- Joins a tubular steel guard to the rear of an orchard cart, so that the guard can be taken off for engine work.
- Datum: the foot's centre on an upright steel wall.
- The wall is 176 mm wide, with its side edges rounded to 6 mm. It ends 58 mm below the datum, and an opening starts 45 above.
- Four M8 threads in the wall lie 70 mm to each side, 22 above and below the datum.
- The guard's two legs are tubes 25 mm across. They meet the foot squarely, 45 mm to each side of the datum, and are closed everywhere else.
- A person leaning on the guard's corner puts 300 N down, 289 mm behind the foot. One leg may take it all: 87 N·m.
- Outdoors, painted all over. 100 a year.

One leg can bring 87 N·m into this plate. It tips about the lower edge, so the upper screw beside that leg, 56 mm higher, pulls with about 1.55 kN. Between the tube's skin and that screw there are 21 mm of plate to bend. Counting a strip only 40 mm wide, 5 mm steel sees 194 MPa against a yield of 235. With 3 mm it would be well past yield, so I take 5 mm S235, which also welds to the legs.

The plate is 164 × 68 mm. The width ends where the wall's rounded edges begin, so it beds flat. The height leaves 12 mm from the upper screws to the edge and stays 11 mm below the opening.

The screw holes are 9.5 mm, because a welded guard never comes out quite true. An 8 mm hole behind each leg lets air out while the tubes are welded.

The model, in FreeCAD:

```python
"""Guard foot."""

import FreeCAD as App
import Part
from FreeCAD import Vector

CLEAR = {3: 3.4, 4: 4.5, 5: 5.5, 6: 6.6, 8: 9, 10: 11}  # clearance holes, ISO 273
WEB_Y = 596
GUARD_Z = 188
GUARD_FOOT = (164, 68, 5)
GUARD_HALF = [(45, WEB_Y + GUARD_FOOT[2], GUARD_Z), (45, 690, GUARD_Z), (200, 890, 300)]
GUARD_SCREWS = [(u, v) for u in (-70, 70) for v in (-22, 22)]

length, width, thickness = GUARD_FOOT
foot = Part.makeBox(length, width, thickness, Vector(-length / 2, -width / 2, 0))
foot = foot.makeFillet(8, [e for e in foot.Edges if e.BoundBox.ZLength > thickness / 2])

holes = [
    Part.makeCylinder(CLEAR[8] / 2 + 0.25, thickness + 2, Vector(u, v, -1))
    for u, v in GUARD_SCREWS
]
for x in (-GUARD_HALF[0][0], GUARD_HALF[0][0]):
    holes.append(Part.makeCylinder(4, thickness + 2, Vector(x, 0, -1)))  # vents the tube
foot = foot.cut(holes)

result = foot
Part.show(result)
```
